Two upright side frames of 2 mm sheet form the body of a small unmanned helicopter, with their inner faces 60 mm apart. At two places along the body a landing hoop is bolted underneath. Please design the block that ties the frames together there and takes the hoop.

Datum is the frames' bottom edge, on the hoop's centre line. Each frame has two 3.4 mm holes, 5 mm above the edge and 4.5 mm to either side of that line, for M3 × 8 screws. The hoop's flat top is 18 mm wide and 7 thick and lies against the bottom edge. Two M3 × 16 screws come up through it, 12 mm left and right of the body's middle.

In a 2 g landing the 8 kg above rests on two hoops, so count on 80 N for each block. Fifty a year.

A bar between the frames is enough, 60 mm long and 18 wide like the hoop's seat. It is 10 mm high, which puts the frame screws at mid-height and gives the hoop screws, 9 mm of which come through, a full thread. I mill it from 6061 aluminium, face it on both sides and black anodise it.

Each end has two M3 threads 7 mm deep, made in a jig. Two screws an end also stop the block from turning when the hoop is pushed fore or aft. The hoop's threads go right through.

A 12 mm hole in the middle saves weight where width isn't needed. Even there the stress is small: 40 N on an 18 mm lever is 0.72 N m, and the 6 × 10 mm of metal left beside the hole sees about 7 MPa.

CAD program (FreeCAD, mm):

```python
"""Foot block."""

import FreeCAD as App
import Part
from FreeCAD import Vector

PITCH = {2: 0.4, 3: 0.5, 4: 0.7, 5: 0.8, 6: 1.0}
FRAME_X = 30  # inner faces of the side frames
FOOT_SCREWS = (-4.5, 4.5)
HOOP_W = 18
HOOP_SCREW_X = 12
X = Vector(1, 0, 0)
Z = Vector(0, 0, 1)


def pad(width, height, radius, thickness):
    box = Part.makeBox(width, height, thickness, Vector(-width / 2, -height / 2, 0))
    return box.makeFillet(radius, [e for e in box.Edges if e.BoundBox.ZLength > thickness / 2])


def rod(at, way, d, length):
    return Part.makeCylinder(d / 2, length, Vector(*at), way)


def drilled(shape, spots, way, d, depth):
    for p in spots:
        shape = shape.cut(rod(p, way, d, depth))
    return shape


def tapped(shape, spots, way, size, depth, through=False):
    """A blind one is drilled three pitches deeper than its thread."""
    shape = drilled(shape, spots, way, size, depth)
    if not through:
        shape = drilled(shape, spots, way, size - PITCH[size], depth + 3 * PITCH[size])
    return shape


def tapped_sides(shape, half, spots, depth=7):
    """M3 at (y, z) into the faces at x = half and -half."""
    for side in (1, -1):
        shape = tapped(shape, [(side * half, y, z) for y, z in spots], X * -side, 3, depth)
    return shape


block = pad(2 * FRAME_X, HOOP_W, 1, 10)
block = tapped(block, [(k * HOOP_SCREW_X, 0, 10) for k in (1, -1)], -Z, 3, 10, through=True)
block = drilled(block, [(0, 0, 10)], -Z, 12, 10)
block = tapped_sides(block, FRAME_X, [(y, 5) for y in FOOT_SCREWS])

result = block
Part.show(result)
```
